A robot vacuum's right wheel hangs on a swinging gear case, of which this is the main half; measure from the pivot axis at the case's inner plane, with the wheel axis 53.6 mm behind. Inboard, saddles at 0.2–2.6 and 18.6–21 mm form, with a housing over them, a 28.8 mm bore, tapering 0.5° a side, and a 24.4 × 31 mm motor (6.4 mm boss, two M3 holes 17 mm apart) lies on the pivot axis; outboard, 2 mm gear pins stand 14 and 32 mm behind it, a 9 × 4 mm bush carries the axle, and a cover closes the case at 12 mm. A spring pulls rearward with 10.6 N, 35.5 mm above the pivot and 6.5 mm outboard, the swing is 24° from a roof 20 mm above the wheel axis, and the wheel, centred 9 mm inboard, carries up to 28 N in household dust; 100,000 of these cases are needed a year. Outboard, an edge of the housing 22 mm above the pivot and 11.5 mm behind it ends the swing, and a drop switch, whose lever lies 25 mm above the pivot, must be pressed there.

Pivot, motor, gear pins and axle bush must keep their distances, so one moulding holds them all. Glass-filled nylon gives the stiffness.

The motor's sleeve is the pivot. It is 28.6 mm outside, follows the bore's taper with 0.2 mm of play, and is 21.5 mm long to reach the far saddle. The wheel's 28 × 9 = 252 N·mm of tilt then loads saddles 18.4 mm apart with about 14 N.

The gear case is a tray with a 2 mm floor and walls of about 1.4 to 1.7 mm, rounded to 20 mm about the axle so that it meets the roof there. Pins press into blind 1.98 mm holes on raised bosses, which also keep the gears off the floor. The bush's boss projects 2.7 mm inboard, toward the wheel.

A 3.2 mm lever rises to the spring and thins to a 2.6 mm tang, with a notch that keeps the hook in place. Below the tang its rear face meets the housing's edge at 24° and presses the drop switch. Three holes take thread-forming screws for the cover.

CAD program (CadQuery, mm):

```python
"""Right arm case. The origin lies on the pivot axis at the case's inner plane; x points forward, y up and z outboard.
TYRE_X, ARM_X and SPRING_X are measured outward from the robot's middle."""

import math
import cadquery as cq

THIN = 1.6
DRAFT, FULL_DRAFT = 0.5, 1
LEAN = math.tan(math.radians(DRAFT))
GAP, TIGHT, PIN_TIGHT = 0.3, 0.04, 0.02  # play at seams; interference of press fits, and of the gear pins
SMALL_BOSS = 5.2
SMALL_BITE = 7.0
GLASS_PILOT = 1.9
LEAD = 0.4  # lead-in chamfers
FAR = 200  # beyond the body
MOTOR_PINION, FIRST_WHEEL, FIRST_PINION = (0.5, 12), (0.5, 44), (0.6, 12)
SECOND_WHEEL, SECOND_PINION, AXLE_WHEEL = (0.6, 48), (0.8, 12), (0.8, 42)
PIN_D = 2
CASE_FLOOR = 2
CASE_TOP = 12
PIN_Z = 0.9
PIN_BOSS_D, PIN_BOSS_L = 4.4, 2  # the pins' seats reach so far into the gears


def centres(a, b):
    return a[0] * (a[1] + b[1]) / 2


WHEEL_MOTOR = (24.4, 31, 2, 3, 17, 6.4, 1.7, 8)
TYRE_W = 16
TYRE_X = 106
AXLE_D = 6
BUSH_D = 9
BUSH_L = 4
FIRST_AT = centres(MOTOR_PINION, FIRST_WHEEL)
SECOND_AT = FIRST_AT + centres(FIRST_PINION, SECOND_WHEEL)
ARM_L = SECOND_AT + centres(SECOND_PINION, AXLE_WHEEL)
ARM_X = TYRE_X + TYRE_W + 1
SLEEVE_R, SLEEVE_L, CASE_R = 14.3, 21.5, 20
ARM_SCREWS = [(9, 0), (-ARM_L - 14.2, 16), (-ARM_L - 14.2, -16)]
LEVER_T = 3.2
TANG_W = 2.6
SPRING_ARM = 35.5
SPRING_X = 129.5


def polar(r, angle, centre=(0, 0)):
    return centre[0] + r * math.cos(math.radians(angle)), centre[1] + r * math.sin(math.radians(angle))


def teardrop(plane, r0, r1, length):
    """Two circles, at the origin and at x = length, joined by their tangents."""
    slant = math.degrees(math.acos((r0 - r1) / length))
    return (
        plane.moveTo(*polar(r0, slant))
        .threePointArc((-r0, 0), polar(r0, -slant))
        .lineTo(*polar(r1, -slant, (length, 0)))
        .threePointArc((length + r1, 0), polar(r1, slant, (length, 0)))
        .close()
    )


def arm_outline(z, inset=0.0):
    plane = cq.Workplane("XY", origin=(-ARM_L, 0, z))
    return teardrop(plane, CASE_R - inset, SLEEVE_R - inset, ARM_L)


def level(z):
    return cq.Workplane("XY", origin=(0, 0, z))


def lead_in(body, d, z, way, *places, size=LEAD):
    """Chamfers the mouths of bores that run up (way 1) or down (way -1) from z."""
    end = z + way * (size + 0.1)
    cone = (
        cq.Workplane("XZ")
        .polyline([(0, z), (d / 2 + size, z), (d / 2 - 0.1, end), (0, end)])
        .close()
        .revolve(360, (0, 0, 0), (0, 1, 0))
    )
    for x, y in places:
        body = body.cut(cone.translate((x, y, 0)))
    return body


ARM_PINS = [(-FIRST_AT, 0), (-SECOND_AT, 0)]

case = arm_outline(0).extrude(CASE_TOP, taper=FULL_DRAFT)
room = (
    arm_outline(CASE_TOP, THIN)
    .extrude(CASE_FLOOR - CASE_TOP, taper=FULL_DRAFT)
    .edges("<Z")
    .fillet(THIN / 2)
)
case = case.cut(room)

# Screw bosses
case = case.union(level(0).pushPoints(ARM_SCREWS[1:]).circle(SMALL_BOSS / 2 + 0.2).extrude(CASE_TOP, taper=DRAFT))
rib_x0, rib_x1 = ARM_SCREWS[0][0], SLEEVE_R - 1
case = case.union(
    level(CASE_FLOOR)
    .center((rib_x0 + rib_x1) / 2, 0)
    .rect(rib_x1 - rib_x0, 2)
    .extrude(CASE_TOP - CASE_FLOOR, taper=DRAFT)
)
case = case.union(
    level(CASE_FLOOR)
    .pushPoints(ARM_SCREWS[:1])
    .circle(SMALL_BOSS / 2)
    .extrude(CASE_TOP - CASE_FLOOR, taper=DRAFT)
)
case = case.cut(level(CASE_TOP).pushPoints(ARM_SCREWS).circle(GLASS_PILOT / 2).extrude(-SMALL_BITE, taper=DRAFT))

# The motor's sleeve is the arm's pivot
bore_r = WHEEL_MOTOR[0] / 2 + 0.1
sleeve = (
    cq.Workplane("XZ")
    .polyline([
        (bore_r, 0),
        (SLEEVE_R, 0),
        (SLEEVE_R - SLEEVE_L * LEAN, -SLEEVE_L),
        (bore_r + SLEEVE_L * LEAN, -SLEEVE_L),
    ])
    .close()
    .revolve(360, (0, 0, 0), (0, 1, 0))
)
case = case.union(sleeve)
case = lead_in(case, 2 * (bore_r + SLEEVE_L * LEAN), -SLEEVE_L, 1, (0, 0))
case = case.cut(level(0).circle((WHEEL_MOTOR[5] + 0.1) / 2).extrude(CASE_FLOOR))
case = case.cut(
    level(0)
    .pushPoints([(0, WHEEL_MOTOR[4] / 2), (0, -WHEEL_MOTOR[4] / 2)])
    .circle((WHEEL_MOTOR[3] + 0.3) / 2)
    .extrude(CASE_FLOOR)
)

# Thrust bosses and blind holes for the gear pins
pin_mouth = CASE_FLOOR + GAP + PIN_BOSS_L
case = case.union(level(CASE_FLOOR).pushPoints(ARM_PINS).circle(PIN_BOSS_D / 2).extrude(pin_mouth - CASE_FLOOR))
case = case.cut(level(PIN_Z).pushPoints(ARM_PINS).circle((PIN_D - PIN_TIGHT) / 2).extrude(pin_mouth - PIN_Z))
case = lead_in(case, PIN_D - PIN_TIGHT, pin_mouth, -1, *ARM_PINS)

# Seat of the axle's bush
seat_z = CASE_FLOOR + GAP - BUSH_L
bush_d = BUSH_D - 2 * TIGHT
axle = (-ARM_L, 0)
case = case.union(level(seat_z - 1).center(*axle).circle((BUSH_D + 4) / 2).extrude(1 - seat_z))
case = case.cut(level(seat_z).center(*axle).circle(bush_d / 2).extrude(CASE_FLOOR - seat_z))
case = lead_in(case, bush_d, CASE_FLOOR, -1, axle)
case = case.cut(level(seat_z - 1).center(*axle).circle((AXLE_D + 0.8) / 2).extrude(1))

# Lever for the spring, the drop switch and the lower stop
tang = SPRING_X - ARM_X + TANG_W / 2
lever_y0, lever_y1 = SLEEVE_R - 1, SPRING_ARM + 3
case = case.union(
    level(0)
    .center(0, (lever_y0 + lever_y1) / 2)
    .rect(LEVER_T, lever_y1 - lever_y0)
    .extrude(CASE_TOP, taper=DRAFT)
)
above_tang = (
    cq.Workplane("YZ")
    .polyline([
        (SPRING_ARM - 4.5, CASE_TOP),
        (SPRING_ARM - 4.5 + (CASE_TOP - tang) * LEAN, tang),
        (FAR, tang),
        (FAR, CASE_TOP),
    ])
    .close()
    .extrude(LEVER_T, both=True)
)
lever_relief = (
    cq.Workplane("YZ")
    .polyline([
        (SPRING_ARM - 9, 0),
        (SPRING_ARM - 4.5, tang - TANG_W),
        (SPRING_ARM + 5, tang - TANG_W),
        (SPRING_ARM + 7, 0),
    ])
    .close()
    .extrude(LEVER_T, both=True)
)
case = case.cut(above_tang).cut(lever_relief)
case = case.cut(level(tang - TANG_W).center(LEVER_T / 2 + 0.65, SPRING_ARM).circle(2.4 / 2).extrude(TANG_W))

result = case
```
